- Front left upright of an open rack for nine battery units; 6,000 a year.
- Datum: outer front corner on the floor; x into the rack, y back, z up (mm).
- Beams cap its ends at z 106.9 and 1590.1. Their brackets bear on y 47: M6 at x 12 and 28, z 171 and 1526.
- Cross-tube brackets bear on x 40: M6 at y 11, z 160.3 and 1536.7.
- Nine rails meet x 40 at y 12 and 38, with ledges every 147.5 from z 175 to 1207.5, and at 1371.
- Unit panels lie on y 0: M6 at x 28, in pairs 57.15 apart, centred every 147.5 from z 241.5 to 1274, and at 1446. Their screws also earth the units.
- Earth leads: M6 on y 47, x 23, z 1440 and 1470.
- Load 1.05 kN; with the rack empty, a 200 N push at z 1500, any horizontal direction. Dry room.

Neighbours bear on the front, the back and the bay side, so I fold a lipped channel, 40 × 47 mm, from 1.9 mm DC01 steel. Its open side faces the bays, where the two lips take the rails' welds.

The front lip is 17 mm wide. The cross bracket's tapped collar is 7.9 mm across and reaches to y 15, so a 13 mm lip would be too narrow. The rear lip is 13 mm, which lets the brake's punch in.

All 26 threads are extruded collars. They give 3.8 mm of M6 thread, twice the sheet, and need no nuts inside the channel.

The weight hardly matters: 1050 N / 250 mm² = 4 MPa. A sideways push is harder. The gussets pass it on to the braced rear posts. With hinged corners I estimate 130 MPa there, close to DC01's yield, so this must be tested.

At 6,000 a year a turret punch makes the holes; a die 1.5 m long would not pay. Powder coat goes on after the rails are welded. It insulates, so plugs must keep it out of all 26 threads, and 16 mm round masks off the earth leads' two seats on y 47.

CAD program (CadQuery, mm):

```python
"""Front post left."""

import cadquery as cq

THICK = 1.9
COLLAR_H = {3: 1.3, 4: 1.5, 6: 1.9}
RACK_W = 530
FRAME_Z0 = 105
FRAME_Z1 = 1592
POST_W, POST_D, POST_LIP = 40, 47, 17
SHORT_LIP = 13  # the second lip of posts and beams lets the brake's punch in
POST_Z0, POST_Z1 = FRAME_Z0 + THICK, FRAME_Z1 - THICK
BEAM_H = 50
CROSS_H = 13 / 8 * 25.4
SIDE_BRACKET_HOLE = 16
SIDE_BRACKET_PITCH = 16
CROSS_BRACKET_HOLE = 14
CROSS_BRACKET_Y = 11
EARTH_INSET = 23
BOND_Z = (1440, 1470)  # where the earth leads meet the backs of the front posts
BAY_Z0, BAY_PITCH, BAYS, BOX_Z = 175, 147.5, 8, 1371
BAY_Z = [BAY_Z0 + k * BAY_PITCH for k in range(BAYS)]
MODULE_H = 133
BOX_H = 150
EAR_COLUMNS = 474
EAR_ROWS = 57.15


def front(y):
    """The workplane at y that faces the viewer; its axes are x and z."""
    return cq.Workplane("XZ", origin=(0, y, 0))


def span(size, middle=0):
    return middle - size / 2, middle + size / 2


def collars(body, plane, points, thread, t):
    """Extruded, tapped holes; the sheet lies from the plane along its normal, and the collars stand on its far side."""
    places = plane.pushPoints(points)
    height = t + COLLAR_H[thread]
    bosses = places.circle((thread + t) / 2).extrude(height)
    holes = places.circle(thread / 2).extrude(height, combine=False)
    return body.union(bosses).cut(holes)


def rear(y):
    """The workplane at y that faces away from the viewer; its axes are z and x."""
    return cq.Workplane("ZX", origin=(0, y, 0))


length = POST_Z1 - POST_Z0
base = cq.Workplane("XY", origin=(0, 0, POST_Z0))
inside = (
    base.moveTo(POST_W / 2, POST_D / 2)
    .rect(POST_W - 2 * THICK, POST_D - 2 * THICK)
    .extrude(length)
    .edges("|Z")
    .fillet(THICK)
)
opening = (
    base.moveTo(POST_W / 2, POST_LIP)
    .lineTo(POST_W + 1, POST_LIP)
    .lineTo(POST_W + 1, POST_D - SHORT_LIP)
    .lineTo(POST_W / 2, POST_D - SHORT_LIP)
    .close()
    .extrude(length)
)
piece = (
    base.moveTo(POST_W / 2, POST_D / 2)
    .rect(POST_W, POST_D)
    .extrude(length)
    .edges("|Z")
    .fillet(2 * THICK)
    .cut(inside)
    .cut(opening)
)

side_z, cross_z = BEAM_H + SIDE_BRACKET_HOLE, CROSS_H + CROSS_BRACKET_HOLE
piece = collars(piece, front(POST_D), [(x, z) for x in span(SIDE_BRACKET_PITCH, POST_W / 2) for z in (FRAME_Z0 + side_z, FRAME_Z1 - side_z)], 6, THICK)
piece = collars(piece, cq.Workplane("ZY", origin=(POST_W, 0, 0)), [(z, CROSS_BRACKET_Y) for z in (FRAME_Z0 + cross_z, FRAME_Z1 - cross_z)], 6, THICK)
middles = [z + MODULE_H / 2 for z in BAY_Z] + [BOX_Z + BOX_H / 2]
piece = collars(piece, rear(0), [(z, (RACK_W - EAR_COLUMNS) / 2) for middle in middles for z in span(EAR_ROWS, middle)], 6, THICK)
piece = collars(piece, front(POST_D), [(EARTH_INSET, z) for z in BOND_Z], 6, THICK)

result = piece
```
